Two AA cells lie in the underside of a wireless keyboard, and the user has to reach them without tools. Measured from the middle of the door's outer face, x along the cells, y toward the typist and z into the case, the opening is 58.9 x 32.8 mm with a rebate 1.6 mm deep; at the +y edge two slots, 6.4 mm wide at x = ±15 mm and reaching to y = 18.2 mm, lie above a 2 mm wall, and at the −y edge an opening 14.4 mm wide runs from y = −16 to −22.8 mm, 20 mm high, widening to 17.4 mm from y = −20.3 mm to its far edge, which is also 2 mm thick and has a fingernail slot. The cells' channels are lowest at z = 3.0 mm for y = −8.7 and 2.1 mm for y = 8.7; the door carries the cells' weight and a thumb's push, indoors, and 200,000 are needed each year.

Two tongues and one sprung hook hold the door, so there is no screw to lose. It is one ABS moulding, with a plate 58.5 x 32.4 x 1.6 mm that leaves 0.2 mm all round.

The tongues, 6 mm wide and 1.6 mm long, pass over the 2 mm wall with 0.2 mm to spare. The door swings on them and is then drawn off.

The latch is a U-spring, 14 mm high and wide and 1.2 mm thick. Its hook catches by 0.8 mm. A single upright leg 11 mm long would strain 1.5 x 1.2 x 0.8 / 11² = 1.2 % at each opening; bending both legs of the U brings this to about 0.5 %, which suits repeated use. Ears on the hook meet the case before the spring is overbent, and a gusset backs its root.

Two ribs, 40 mm long, support the cells. Their heights differ by 0.9 mm because the cells lie at a slope to the door.

The part in CadQuery (millimetres):

```python
"""Battery door."""

from math import radians, tan
import cadquery as cq

DRAFT, WELL_DRAFT = 0.6, 1.2
STANDING = (True, True, False)
BOND = 0.4  # how far a rib, boss or stem reaches into the wall that carries it
WALL = 2
RIB = 1
SLOPE = 3
BASE_DEPTH = 8.5
PLAY = 0.2
BAY_Y = -68.5
CHANNEL = 15
CELL_PITCH = 17.4
CELL_Z = -2
CELL_L = 50.3
SPRING_L = 5
STRIP_T = 0.3
BAY_L = CELL_L + SPRING_L + 2 * STRIP_T
BAY_W = CELL_PITCH + CHANNEL
DOOR_L, DOOR_T, TONGUE_X, TONGUE_W, TONGUE_L = BAY_L + 2.6, 1.6, 15, 6, 1.6
TONGUE_Z = WALL + PLAY
DOOR_RIB_L = 40
LATCH_W = 14
LATCH_T = 1.2
LATCH_SPAN = 6.6
LATCH_H = 14
LATCH_BEND = 1.9
LATCH_LEAN = 10.5
LATCH_HOOK = 0.8
LATCH_BACK = 1.3
LATCH_LAND = 0.7
LATCH_RAMP = 4
LATCH_EAR = 1.5
LATCH_Y = -BAY_W / 2 - LATCH_SPAN  # the latch lies against the edge over which it hooks


def depth(y):
    """How far the case's underside lies below the key deck's zero level; y counts from the home row of keys, not from the door's middle."""
    return BASE_DEPTH - y * tan(radians(SLOPE))


def latch_arch(wall):
    """The outside of the door's U-spring, or with a wall its inside."""
    half, height = LATCH_SPAN / 2 - wall, LATCH_H - wall
    return (
        cq.Workplane("YZ", origin=(0, -(BAY_W + LATCH_SPAN) / 2, 0))
        .polyline([
            (-half, 0),
            (half, 0),
            (half - height * tan(radians(WELL_DRAFT)), height),
            (-half + height * tan(radians(LATCH_LEAN)), height),
        ])
        .close()
        .extrude(LATCH_W / 2 + wall, both=True)
        .edges("|X")
        .edges(">Z")
        .fillet(LATCH_BEND - wall)
    )


part = latch_arch(0).cut(latch_arch(LATCH_T))

# the hook with its lead-in; its ends are the ears
hook = (
    cq.Workplane("YZ", origin=(0, LATCH_Y, TONGUE_Z))
    .polyline([(LATCH_BACK, 0), (LATCH_BACK, LATCH_RAMP), (-LATCH_HOOK, LATCH_LAND), (-LATCH_HOOK, 0)])
    .close()
    .extrude(LATCH_W / 2 + LATCH_EAR, both=True)
)
part = part.union(hook)
part = part.union(
    cq.Workplane(origin=(0, LATCH_Y + LATCH_T / 2, 0)).box(LATCH_W, LATCH_T, TONGUE_Z + PLAY, centered=STANDING)
)
part = part.union(cq.Workplane(origin=(0, -BAY_W / 2, 0)).box(LATCH_W, LATCH_T, DOOR_T, centered=STANDING))

# a gusset at the spring's root
gusset = (
    cq.Workplane()
    .box(LATCH_W, LATCH_T, LATCH_T)
    .rotate((0, 0, 0), (1, 0, 0), 45)
    .translate((0, -BAY_W / 2, DOOR_T))
)
part = part.union(gusset)
part = part.union(cq.Workplane().box(DOOR_L, BAY_W, DOOR_T, centered=STANDING))

for x in (-TONGUE_X, TONGUE_X):
    tongue = (
        cq.Workplane("YZ", origin=(x, BAY_W / 2, TONGUE_Z))
        .polyline([(0, 0), (TONGUE_L, 0), (TONGUE_L, RIB), (-DOOR_T, RIB), (-DOOR_T, -RIB), (0, -RIB)])
        .close()
        .extrude(TONGUE_W / 2, both=True)
    )
    part = part.union(tongue)

for y in (-CELL_PITCH / 2, CELL_PITCH / 2):  # ribs under the cells
    top = depth(BAY_Y + y) + CELL_Z - CHANNEL / 2
    rib = (
        cq.Workplane(origin=(0, y, DOOR_T - BOND))
        .rect(DOOR_RIB_L, LATCH_T)
        .extrude(top - (DOOR_T - BOND), taper=DRAFT)
    )
    part = part.union(rib)

result = part
```
